- A bumper round the front and sides of an 11.8 kg robotic mower that drives at 0.4 m/s. 20,000 a year.
- Positions in mm from the ground under the rear axle's middle: x sideways, y rearward, z up.
- It hangs on four rubber posts, 15 mm across, with M4 screws from below. Their lower faces are at z 113, at (±112, -388) and (±160, -215). Together they give 19 N/mm.
- It may move 12 mm back, then must stop on the tub's front wall (y -391 at z 99), and 7 mm sideways.
- It carries two 15 × 5 mm magnets at (±66, -366), 3 mm under the tub's floor at z 90.
- The hood's nose is at y -458 and must not be struck first. The top cover's edge is at z 115, and dips to z 87 round the charging socket in the nose.
- Casters swing about (±140, -355) with a 57 mm sweep. Rear wheels of 108 mm radius turn about y 0, z 108.
- Sun, stones, wet grass.

A bump brings ½ × 11.8 × 0.4² = 0.94 J. At 19 N/mm the posts absorb it in 10 mm, with 190 N, so the skirt must be stiff while the rubber gives. I mould it in one piece of ASA with a 4 mm wall. A crease, at z 79 in front and rising toward the wheels, lies between an upright band and a sloping shoulder and stiffens the long sides.

The lower edge leads the hood by about 13 mm, just over the stroke. The top ends at z 113 and slides under the cover. It dips to z 85 round the nose, with room for the sideways play.

Two ribbed tongues reach back under the floor and hold the magnets in cups. A gusseted buffer on each stands 12 mm ahead of the tub's wall and ends the stroke. Across the front, past both casters to x ±162, the edge rises from z 40 to 50. At rest, a swung tyre stays about 11 mm clear of the wall. The rear ends are cut away in front of the wheels.

The part in CadQuery (millimetres):

```python
"""Skirt."""

import math
import cadquery as cq

DRAFT = 1
SIDES = (1, -1)
SKIRT_WALL = 4
SKIRT_LOW_Z, SKIRT_ARCH_Z, SKIRT_CREASE_Z, SKIRT_TOP_Z = 40, 50, 79, 113
SKIRT_CREASE, CREASE_RISE = [(0, -473, 700), (118, -463, 70), (213, -387, 50), (209, -60, 0)], 26  # it rises along the sides
SKIRT_TOP = [(0, -460, 700), (108, -448, 50), (192, -375, 40), (190, -60, 0)]
SKIRT_END = [(-112, 30), (-114, 64), (-140, 74), (-170, 116)]  # y, z
SKIRT_ARCH = (171, 162)  # half widths at its foot and top
NOSE_Z, NOSE_HALF = 85, (91, 128)
GROOVE_PITCH, SKID_WIDTH = 35, 6
SKIRT_POSTS = [(112, -388), (160, -215)]
BUMP_TRAVEL = 12
BUMP_MAGNET, BUMP_MAGNET_SIZE, TONGUE_WIDTH = (66, -366, NOSE_Z - 3), (15, 5), 20
TUB_WALL = 4
RIM_Z = 140
FRONT_FLOOR_Z = 90
TUB = [(82, -388, 20), (119, -343, 20), (119, 42, 10), (76, 60, 20), (76, 122, 20)]  # inside, at the rim


def lean(length, degrees=DRAFT):
    return abs(length) * math.tan(math.radians(degrees))


def both(half):
    """The whole outline of a symmetric half."""
    return half + [(-x, y, r) for x, y, r in reversed(half) if x]


def pairs(points):
    return [(s * p[0], *p[1:]) for p in points for s in SIDES]


def inset(corners, by):
    """An anticlockwise outline moved inward."""
    n = len(corners)
    ways = [cq.Vector(corners[(k + 1) % n][0] - p[0], corners[(k + 1) % n][1] - p[1], 0).normalized() for k, p in enumerate(corners)]
    moved = []
    for k, (x, y, r) in enumerate(corners):
        a, b = ways[k - 1], ways[k]
        turn = a.cross(b).z
        shift = (b - a) * (by / turn)
        if r:
            r = max(r - math.copysign(1, turn) * by, 0.5)
        moved.append((x + shift.x, y + shift.y, r))
    return moved


def outline(corners, z=0, rise=0):
    """A closed wire of lines and corner arcs; its sharp corners may stand higher."""
    points, bends = [cq.Vector(x, y, z) for x, y, _ in corners], []
    for k, p in enumerate(points):
        r = corners[k][2]
        if not r:
            bends.append((p + cq.Vector(0, 0, rise),))
            continue
        a, b = (points[k - 1] - p).normalized(), (points[(k + 1) % len(points)] - p).normalized()
        half = a.getAngle(b) / 2
        bends.append((p + a * (r / math.tan(half)), p + (a + b).normalized() * (r / math.sin(half) - r), p + b * (r / math.tan(half))))
    edges = []
    for k, bend in enumerate(bends):
        if len(bend) == 3:
            edges.append(cq.Edge.makeThreePointArc(*bend))
        edges.append(cq.Edge.makeLine(bend[-1], bends[(k + 1) % len(bends)][0]))
    return cq.Wire.assembleEdges(edges)


def prism(corners, z0, z1, draft):
    """The outline holds at z0 and leans in toward z1."""
    far = inset(corners, math.copysign(lean(z1 - z0, abs(draft)), draft))
    return cq.Workplane(obj=cq.Solid.makeLoft([outline(corners, z0), outline(far, z1)], True))


def post(x, y, root, tip, d, draft=DRAFT):
    """A drafted boss or core pin, d across at its tip."""
    return cq.Solid.makeCone(d / 2 + lean(tip - root, draft), d / 2, abs(tip - root), cq.Vector(x, y, root), cq.Vector(0, 0, tip - root))


def rib(a, b, root, tip, thick, draft=0.6):
    """A drafted rib from a to b, thick at its tip."""
    way = cq.Vector(b[0] - a[0], b[1] - a[1], 0)
    side = cq.Vector(-way.y, way.x, 0).normalized() * (thick / 2)
    corners = [(p[0] + s * side.x, p[1] + s * side.y, 0) for p, s in ((a, -1), (b, -1), (b, 1), (a, 1))]
    return prism(corners, tip, root, -draft)


def skirt_body(wall=0.0):
    crease, top = both(SKIRT_CREASE), both(SKIRT_TOP)
    sections = [
        outline(inset(crease, wall - 1.2), SKIRT_LOW_Z - wall),
        outline(inset(crease, wall), SKIRT_CREASE_Z - 0.3 * wall, CREASE_RISE),
        outline(inset(top, 0.6 * wall), SKIRT_TOP_Z - wall),
    ]
    return cq.Workplane(obj=cq.Solid.makeLoft(sections, True))


def skirt_arch():
    """What is left out of the lower edge across the front, past both casters; nine teeth stand in it, and the outer two are shorter."""
    foot, top = SKIRT_ARCH
    teeth = [(k * GROOVE_PITCH + dx, SKIRT_ARCH_Z - dz * (5 if abs(k) < 4 else 3))
             for k in range(4, -5, -1) for dx, dz in ((3, 0), (1.5, 1), (-1.5, 1), (-3, 0))]
    profile = [(-foot - 9, 30), (foot + 9, 30), (top, SKIRT_ARCH_Z), *teeth, (-top, SKIRT_ARCH_Z)]
    return cq.Workplane("XZ", origin=(0, -380, 0)).polyline(profile).close().extrude(140)


def nose_dip(wall=0.0):
    """The dip round the nose; with a wall, down to the underside of its ledge."""
    low, high = NOSE_HALF
    profile = [(-low, NOSE_Z, 0), (low, NOSE_Z, 0), (high + 6, SKIRT_TOP_Z + 4, 0), (-high - 6, SKIRT_TOP_Z + 4, 0)]
    return (
        cq.Workplane("XZ", origin=(0, -408, 0))
        .polyline([(x, z) for x, z, _ in inset(profile, -wall)])
        .close()
        .extrude(112)
        .edges("|Y")
        .edges("<Z")
        .fillet(12 + wall)
    )


def wheel_cut():
    """The cut-away in front of the wheels."""
    profile = [*SKIRT_END, (0, SKIRT_END[-1][1]), (0, SKIRT_END[0][1])]
    return cq.Workplane("YZ", origin=(-260, 0, 0)).polyline(profile).close().extrude(520)


BUMP_STOP_Y = TUB[0][1] - TUB_WALL + lean(RIM_Z - FRONT_FLOOR_Z - 9) - BUMP_TRAVEL

front, rear = SKIRT_POSTS
opening = [(0, -448, 600), (100, -437, 26), (131, -414, 0), (126, -407, 0), (front[0] - 9, front[1] - 7, 6), (front[0] - 4, front[1] + 9, 6), (158, -381, 6),
           (176, -360, 10), (175, rear[1] - 20, 6), (rear[0] - 10, rear[1] - 10, 8), (rear[0] - 10, rear[1] + 10, 8), (174, rear[1] + 20, 6), (173, -40, 0)]
skirt = (
    skirt_body()
    .cut(skirt_body(SKIRT_WALL).cut(nose_dip(SKIRT_WALL)))
    .cut(skirt_arch())
    .cut(nose_dip())
    .cut(wheel_cut())
    .cut(prism(both(opening), NOSE_Z - 6, 130, -0.6))
)

# a groove over each tooth, and a pair in front of each caster
plate = cq.Workplane().add(outline(inset(both(SKIRT_CREASE), -0.6), -1)).toPending().extrude(2).val()
for x in [k * GROOVE_PITCH for k in range(-3, 4)] + [s * 4 * GROOVE_PITCH + t * SKID_WIDTH / 2 for s in SIDES for t in SIDES]:
    line = cq.Edge.makeLine(cq.Vector(x, -500, 0), cq.Vector(x, -300, 0))
    y = min(v.Y for v in line.intersect(plate).Vertices())
    skirt = skirt.cut(cq.Solid.makeCone(0.8, 1.2, SKIRT_CREASE_Z - SKIRT_ARCH_Z + 3, cq.Vector(x, y - 0.7, SKIRT_ARCH_Z), cq.Vector(0, 0.03, 1)))

# two ribbed tongues carry the bump magnets under the tub's floor, and a buffer on each ends the stroke on its front wall
(d, thick), under, r = BUMP_MAGNET_SIZE, NOSE_Z - SKIRT_WALL, TONGUE_WIDTH / 2 + 0.6
for x, y, z in pairs([BUMP_MAGNET]):
    seat = (
        cq.Workplane("XZ", origin=(x, y, 0))
        .polyline([(0, z - 2.5), (r - 0.1, z - 2.5), (r, NOSE_Z), (r - 0.05, z + thick), (0, z + thick)])
        .close()
        .revolve(360, (0, 0), (0, 1))
    )
    skirt = skirt.union(rib((x, -450), (x, y), NOSE_Z, under, TONGUE_WIDTH - 1)).union(seat)
    for s in SIDES:
        skirt = skirt.union(rib((x + s * 6, -465), (x + s * 6, y), under + 1, under - 7, 2.2))
    skirt = skirt.union(rib((x - 8, BUMP_STOP_Y - 1.5), (x + 8, BUMP_STOP_Y - 1.5), NOSE_Z - 1, FRONT_FLOOR_Z + 9, 3, 0.6))
    gusset = (
        cq.Workplane("YZ", origin=(x - 4, 0, 0))
        .polyline([(BUMP_STOP_Y - 26, NOSE_Z - 1), (BUMP_STOP_Y - 1, NOSE_Z - 1), (BUMP_STOP_Y - 1, FRONT_FLOOR_Z + 8)])
        .close()
        .extrude(8)
        .intersect(rib((x, -450), (x, y), NOSE_Z - 1, FRONT_FLOOR_Z + 9, 2.2))
    )
    skirt = skirt.union(gusset).cut(post(x, y, z + thick, z, d + 0.1, 0.55))

skirt = skirt.cut(cq.Workplane(origin=(0, 0, 100)).pushPoints(pairs(SKIRT_POSTS)).circle(4.5 / 2).extrude(20))

result = skirt
```
